- Hinge pin for two light flaps, 5.9 g each, at the outlet of an exhaust fan. It normally stands upright.
- Datum: the fan's axis, which crosses the pin at right angles.
- Supports: two plastic walls, 1.5 mm thick, with 2.2 mm holes. Their outer faces are 68 mm from the axis, above and below.
- Beyond each wall is a pocket 5 mm wide, closed by the duct's bore at 73.5 mm.
- The flaps swing on it through 2.2 mm eyes, up to 80°. A spring with a 2.6 mm bore, at its tightest, sits round the middle.
- It goes in from above, after flaps and spring are in place, and must then stay put while the damper is handled outside the duct.
- Damp, greasy air; 60,000 a year.

The holes and the spring's bore call for 2 mm wire. Stainless 304 stays smooth in damp air, where rust would jam such light flaps. It has 0.1 mm of play all round in the holes, and at least 0.3 mm inside the spring.

The upper end is headed to 3.5 mm across and 1 mm thick, so the pin hangs on the upper wall. The plain tail passes down through eyes and spring, then its last 3 mm are crimped flat: 1 mm thick and about 3.1 mm wide. That can't pass back through a 2.2 mm hole, and it fits the 5 mm pocket. The damper can then be handled as one unit, with no clip to lose.

The pin is 140.5 mm long. It ends 71.5 mm below the axis, 2 mm short of the duct, and has 0.5 mm of free lift.

The part in FreeCAD (millimetres):

```python
"""Damper rod. Pivot rod: it hangs by its head, and its tail is crimped flat behind the lower wall.
z points up from the top of the head, which is 69 mm above the fan's axis."""

from math import pi

import FreeCAD as App
import Part
from FreeCAD import Vector

ROD_D = 2
ROD_L = 140.5
ROD_HEAD = 3.5
ROD_HEAD_H = 1
ROD_CRIMP = 3
ROD_CRIMP_T = 1
crimped = True

head = Part.makeCylinder(ROD_HEAD / 2, ROD_HEAD_H, Vector(0, 0, -ROD_HEAD_H))
shank_l = ROD_L - ROD_CRIMP * crimped
shank = Part.makeCylinder(ROD_D / 2, shank_l, Vector(0, 0, -shank_l))
rod = head.fuse(shank).removeSplitter()

if crimped:
    crimp_w = pi * ROD_D**2 / 4 / ROD_CRIMP_T
    crimp = Part.makeBox(
        crimp_w, ROD_CRIMP_T, ROD_CRIMP, Vector(-crimp_w / 2, -ROD_CRIMP_T / 2, -ROD_L)
    )
    rod = rod.fuse(crimp).removeSplitter()
else:
    tail_edges = [e for e in rod.Edges if abs(e.CenterOfMass.z + ROD_L) < 0.01]
    rod = rod.makeChamfer(0.3, tail_edges)

result = rod
Part.show(result)
```
